Needed: 2,000 a year of the arm that presses a wafer's rim down in a pair of sprung wafer tweezers. The other arm carries the wafer on a flat seat 28.4 mm wide. Measure x back from that seat's tip; z = 0 is this arm's inner face at the grip.

- Contact with the wafer: across the seat's width, nowhere ahead of x = 3.2, and level all along.
- Contact plane at rest: 4.8 mm inside z = 0 at x = 4.5, turned 3° towards the other arm.
- Two stops on the seat, from x = 9.2 back, rise 2.5 mm above it. Clear them even when the jaws close empty.
- Joint: flat on the other arm from x = 125 to 135, about 11 mm wide, turned 2.9° away from it.
- Loads: 20 N pinch at x = 76.3, with 5.6 N returned by the wafer; 10 N end-on bump.
- Washed in deionised water and isopropanol; wafers reach 200 °C.

Reaching over the stops calls for a step in the jaw. The 0.5 mm head folds down into a crossbar and forward into toes, whose undersides lie 3.5 mm below the head plate. That leaves 1 mm over the stops when the jaws close empty.

A single wide lip would be hard to level, so seven 1.6 mm slots make eight fingers, each 2.15 mm wide, that can be set one by one. The slots are milled while the head is flat and leave the top 2 mm of the crossbar whole. The toes' tips lie at x = 4.5. A 10 N bump on one toe bends the crossbar's upper fold with 10 × 3.5 = 35 N mm. Even if an outer finger's own strip, 2.95 mm wide, took it alone, that would be 285 MPa.

The material is quarter-hard 316L, laser cut and folded, bare so that nothing flakes. Milling leaves 1.8 mm at the serrated grip and 0.8 mm at the spring, where the full pinch gives about 270 MPa against a yield of 515.

The part in FreeCAD (millimetres):

```python
"""Upper arm."""

import FreeCAD as App
import Part
from FreeCAD import Vector
import math

LENGTH = 135
HEAD_W = 28.4
HEAD_END = 16.8
FLANK = [(HEAD_END, HEAD_W / 2, 0.8), (20.3, 4.8, 10), (34, 3.1, 50), (75, 6.2, 280), (108, 4.4, 250), (LENGTH, 5.8, 5.3)]  # x, y, radius
EDGE_R = 0.75
EDGE_TOP = 1.85  # the round runs out above the grip, and so meets it at a slight crease
HEAD_T = 0.5
BOW_T = 1.2
GRIP_T = 1.8
SPRING_T = 0.8
HEEL_T = 0.55
NECK_X = 17
GRIP_X = 42
GRIP_END = 98
SPRING_X = 116
BLEND = 2  # each way from a change of slope
KINK_R = 5
HEEL_X = 125  # behind it the arms lie flat on each other for the weld
SPREAD = 2.9  # degrees between each grip and the heel
BOW_X = 30
BOW = 3  # degrees by which each head turns back, so that the jaws lie flat on a wafer once the squeeze has bent the arms
GROOVES = 39
GROOVE_X = 57.3
GROOVE_PITCH = 1
CREST_R = 0.45
ROOT_R = 0.15
GROOVE_SLOPE = 50  # degrees, where crest and root meet
BEND_R = 0.5
FOLD_DRAFT = 3  # degrees short of square
CROSSBAR_X = 7
CROSSBAR_H = 2
DROP = 4  # top of the head plate to the underside of the toes
TOE = 2.7
TOE_R = 0.8
FINGERS = 8
SLOT_W = 1.6
FINGER_PITCH = (HEAD_W + SLOT_W) / FINGERS
PADDLE = 9.2
HEAD = App.Placement(Vector(0, 0, 0), App.Rotation(Vector(0, 1, 0), -BOW), Vector(BOW_X, 0, 0))
HEEL = App.Placement(Vector(0, 0, 0), App.Rotation(Vector(0, 1, 0), -SPREAD), Vector(HEEL_X, 0, 0))
STATIONS = [(NECK_X, HEAD_T), (BOW_X, BOW_T), (GRIP_X, GRIP_T), (GRIP_END, GRIP_T), (SPRING_X, SPRING_T), (HEEL_X, SPRING_T), (LENGTH, HEEL_T)]
UPPER_STATIONS = [(PADDLE, HEAD_T), *STATIONS]
LEAN = math.tan(math.radians(FOLD_DRAFT))
TOE_Z = 1.5 * HEAD_T - DROP
FINGER_LINE = [(PADDLE, HEAD_T / 2), (CROSSBAR_X + HEAD_T / 2 + (DROP - HEAD_T) * LEAN, HEAD_T / 2),
               (CROSSBAR_X + HEAD_T / 2, TOE_Z), (CROSSBAR_X - TOE, TOE_Z)]


def fillet_polyline(points, radii):
    """The edges of a line through the points, with an arc at each corner."""
    edges = []
    start = points[0]
    for a, b, c, radius in zip(points, points[1:], points[2:], radii):
        u = (b - a).normalize()
        v = (c - b).normalize()
        half = u.getAngle(v) / 2
        reach = radius * math.tan(half)
        arc_start = b - u * reach
        arc_middle = b + (v - u).normalize() * (radius / math.cos(half) - radius)
        arc_end = b + v * reach
        edges.append(Part.LineSegment(start, arc_start).toShape())
        edges.append(Part.Arc(arc_start, arc_middle, arc_end).toShape())
        start = arc_end
    edges.append(Part.LineSegment(start, points[-1]).toShape())
    return edges


def strip(outer, inner):
    """The face between two lines of edges, closed straight across at both ends."""
    first, last = [Part.LineSegment(outer[i].Vertexes[i].Point, inner[i].Vertexes[i].Point).toShape() for i in (0, -1)]
    return Part.Face(Part.Wire([first, *outer, last, *reversed(inner)]))


def extrude_both(face, amount):
    """A face in the XZ plane, extruded by the amount each way."""
    return face.translated(Vector(0, -amount, 0)).extrude(Vector(0, 2 * amount, 0))


def bowed(x, z):
    """Where a point of the flat arm's side lies once the arm is bowed."""
    point = Vector(x, 0, z)
    if x < BOW_X:
        return HEAD.multVec(point)
    if x > HEEL_X:
        return HEEL.multVec(point)
    return point


def plan():
    """The outline of both arms, with the head still square."""
    points = [Vector(0, HEAD_W / 2, 0)] + [Vector(x, y, 0) for x, y, _ in FLANK]
    points += [Vector(p.x, -p.y, 0) for p in reversed(points)]
    radii = [c[2] for c in FLANK]
    edges = fillet_polyline(points, radii + radii[::-1])
    edges.append(Part.LineSegment(points[-1], points[0]).toShape())
    return Part.Face(Part.Wire(edges))


def blended(stations):
    """A line through the stations of the bowed arm, with an arc at each change of slope."""
    corners = [bowed(*s) for s in stations]
    turns = [(b - a).getAngle(c - b) for a, b, c in zip(corners, corners[1:], corners[2:])]
    radii = [KINK_R if x in (BOW_X, HEEL_X) else BLEND / math.tan(a / 2) for (x, _), a in zip(stations[1:], turns)]
    return fillet_polyline(corners, radii)


def side(stations):
    """The side of an arm: a thick grip that runs down to the head and to the spring."""
    outer = blended(stations)
    inner = blended([(x, 0) for x in (stations[0][0], BOW_X, HEEL_X, stations[-1][0])])
    return strip(outer, inner)


def offset(edges, distance):
    """Lines and arcs in the XZ plane, moved sideways."""
    moved = []
    for e in edges:
        params = (e.FirstParameter, (e.FirstParameter + e.LastParameter) / 2, e.LastParameter)
        a, b, c = [e.valueAt(t) + e.tangentAt(t).cross(Vector(0, 1, 0)) * distance for t in params]
        curve = Part.Arc(a, b, c) if isinstance(e.Curve, Part.Circle) else Part.LineSegment(a, c)
        moved.append(curve.toShape())
    return moved


def fold(line):
    """The side of a folded part of the head."""
    middle = fillet_polyline([bowed(*p) for p in line], [BEND_R + HEAD_T / 2] * (len(line) - 2))
    return strip(offset(middle, HEAD_T / 2), offset(middle, -HEAD_T / 2))


def groove():
    """The section of one groove, with the middle of its mouth at the origin."""
    slope = math.radians(GROOVE_SLOPE)
    half_width = (CREST_R + ROOT_R) * math.sin(slope)
    crest, next_crest = [
        [Vector(s * (half_width - CREST_R * math.sin(a)), 0, CREST_R * (math.cos(a) - 1)) for a in (0, slope / 2, slope)]
        for s in (-1, 1)
    ]
    root = Vector(0, 0, (CREST_R + ROOT_R) * (math.cos(slope) - 1))
    curves = [
        Part.Arc(*crest),
        Part.Arc(crest[2], root, next_crest[2]),
        Part.Arc(*next_crest),
        Part.LineSegment(next_crest[0], crest[0]),
    ]
    return Part.Face(Part.Wire([c.toShape() for c in curves]))


def arm(stations):
    """Heel, spring, serrated grip, neck and flat head."""
    body = plan().translated(Vector(0, 0, -EDGE_TOP)).extrude(Vector(0, 0, 2 * EDGE_TOP))
    body = body.makeFillet(EDGE_R, [e for e in body.Edges if e.CenterOfMass.z > EDGE_TOP - 0.01])
    body = body.common(extrude_both(side(stations), HEAD_W))
    cutter = extrude_both(groove(), HEAD_W)
    body = body.cut([cutter.translated(Vector(GROOVE_X + i * GROOVE_PITCH, 0, GRIP_T)) for i in range(GROOVES)])
    return body.removeSplitter()


def slots():
    """The round-ended slots between the fingers."""
    r = SLOT_W / 2
    z = HEAD_T - CROSSBAR_H - r
    arc = Part.Arc(Vector(0, -r, z), Vector(0, 0, z + r), Vector(0, r, z)).toShape()
    sides = Part.makePolygon([Vector(0, r, z), Vector(0, r, z - DROP), Vector(0, -r, z - DROP), Vector(0, -r, z)])
    slot = Part.Face(Part.Wire([arc, *sides.Edges])).extrude(Vector(PADDLE, 0, 0))
    row = [slot.translated(Vector(0, (i - (FINGERS - 2) / 2) * FINGER_PITCH, 0)) for i in range(FINGERS - 1)]
    return [s.transformed(HEAD.toMatrix()) for s in row]


# Crossbar and toes, slotted into fingers
upper = extrude_both(fold(FINGER_LINE), HEAD_W / 2)
toe_corners = [e for e in upper.Edges if e.BoundBox.XMax < CROSSBAR_X - TOE + HEAD_T and e.Length < HEAD_W / 2]
upper = upper.makeFillet(TOE_R, toe_corners)
upper = upper.cut(slots())
upper = upper.fuse(arm(UPPER_STATIONS)).removeSplitter()

result = upper
Part.show(result)
```
